This pin is the pivot of a swinging arm that carries a drive wheel and a caster under a transport robot. There are two arms per robot, so 3,000 pins a year.

Positions are from the middle of the pin. Two cheeks of cast aluminium, each 23 mm thick, stand with their inner faces 31.7 either side and share a 20 mm through bore. Between them the arm turns on two PTFE-lined bushes of 20 mm bore, each 20 long and centred 20 either side. An M8 thread enters the outer cheek from above and meets the bore 43.2 from the middle.

The arm swings 2.5° each way. In a hard stop the pivot carries 5.4 kN, acting 34 mm inboard of the middle. The pin goes in from outside after the arm is in place, must not turn or wander, and must come out for repair. It may not stand out of the cheeks.

The bushes want a hard, smooth surface, so the pin is 42CrMo4, turned with grinding stock, hardened and ground to 19.96. That leaves 0.04 mm in the 20 mm bores, and it slides in by hand.

The load acts off-centre, so the inner bush takes 5.4 × 54 / 40 = 7.3 kN, or 18 MPa. The inner cheek answers with 5.4 × 77 / 86.4 = 4.8 kN, 23 mm away. This bends the pin with 112 N m, or about 143 MPa.

A groove 9 wide with a 16 mm root lies under the M8 thread. A set screw in it stops both turning and sliding, and any burr it raises stays below the surface, so the pin still pulls out. The groove sits in the middle of the cheek, where the bending has nearly died away. The length of 109 keeps the ends inside the cheeks, and 1 mm chamfers help it find the bores.

CAD program (CadQuery, mm):

```python
"""Rocker pin."""

import cadquery as cq

ROCKER_X = 300
ROCKER_BOSS = 60
CHEEK_T = 23
ROCKER_BUSH = (21.5, 30, 1.5)
LOCK_GROOVE = (16, 9)
PIN_D = 20
RUN_FIT = 0.04
END_PLAY = 0.2
PIN_COLLAR_D = 28
SIDES = (1, -1)
FORK_X, FORK_GAP = ROCKER_X + ROCKER_BOSS / 2, ROCKER_BOSS + 2 * (ROCKER_BUSH[2] + END_PLAY)
CHEEK_XS = [FORK_X + side * (FORK_GAP + CHEEK_T) / 2 for side in SIDES]
ROCKER_PIN_L = round(FORK_GAP + 2 * CHEEK_T)


def tube(outer, inner, length):
    return cq.Workplane("XY").circle(outer / 2).circle(inner / 2).extrude(length)


pin = (
    cq.Workplane("XY")
    .circle((PIN_D - RUN_FIT) / 2)
    .extrude(ROCKER_PIN_L / 2, both=True)
    .faces("<Z or >Z")
    .edges()
    .chamfer(1)
    .cut(
        tube(PIN_COLLAR_D, *LOCK_GROOVE).translate(
            (0, 0, CHEEK_XS[0] - FORK_X - LOCK_GROOVE[1] / 2)
        )
    )
)

result = pin
```
